Inside a toy robot's dished yellow eye, the floor must look white.
- The floor is 26.5 mm across and flat to its wall.
- Three bosses rise from it, 10.6 mm from the centre and 120 degrees apart, each 7 mm in diameter at its foot. They run into the wall.
- A fourth boss, 6.5 mm in diameter, stands 5.7 mm from the centre, midway in angle between two of the others. The pupil turns on it.
- All four must stay open, and the pupil must turn freely above the floor.
- A child of eight fits it, without liquid glue.
- It costs as little as possible, at 100,000 a year.

Paint would need masking round four bosses, so the white is a sticker: PET film, 0.1 mm thick, with its own adhesive. It is too thin to touch the pupil.

The outline is the floor's, drawn in by about 0.2 mm to a diameter of 26 mm. The three outer bosses stand so near the wall that holes round them would break through the edge, so they become open bites of 3.65 mm radius. The fourth gets a closed hole, 6.8 mm across. That leaves about 0.15 mm round every boss, close enough to hide the yellow and loose enough for a child's fingers.

The off-centre hole fits in only one direction, so the disc can't go in turned. One stroke of a steel-rule die cuts the whole shape, and the bites add nothing to its cost.

The part in FreeCAD (millimetres):

```python
"""Eye disc."""

import math
import FreeCAD as App
import Part
from FreeCAD import Vector

EYE_DISH = (13.3, 14.3)
EYE_HOLES_R = 10.6
EYE_BOSS_D = 6.9
PUPIL_OFF = 5.7
FILM_T = 0.1
DISC_HOLE = 6.8


def sin(degrees):
    return math.sin(math.radians(degrees))


def cos(degrees):
    return math.cos(math.radians(degrees))


def toward(start, distance, degrees):
    return start[0] + distance * cos(degrees), start[1] + distance * sin(degrees)


PUPIL_AT = toward((0, 0), PUPIL_OFF, -60)

disc = Part.makeCylinder(EYE_DISH[0] - 0.3, FILM_T)
boss = Part.makeCylinder(EYE_BOSS_D / 2 + 0.2, FILM_T + 2, Vector(EYE_HOLES_R, 0, -1))
cuts = [boss.rotated(Vector(0, 0, 0), Vector(0, 0, 1), angle) for angle in (0, 120, 240)]
cuts.append(Part.makeCylinder(DISC_HOLE / 2, FILM_T + 2, Vector(*PUPIL_AT, -1)))
disc = disc.cut(cuts).removeSplitter()

result = disc
Part.show(result)
```
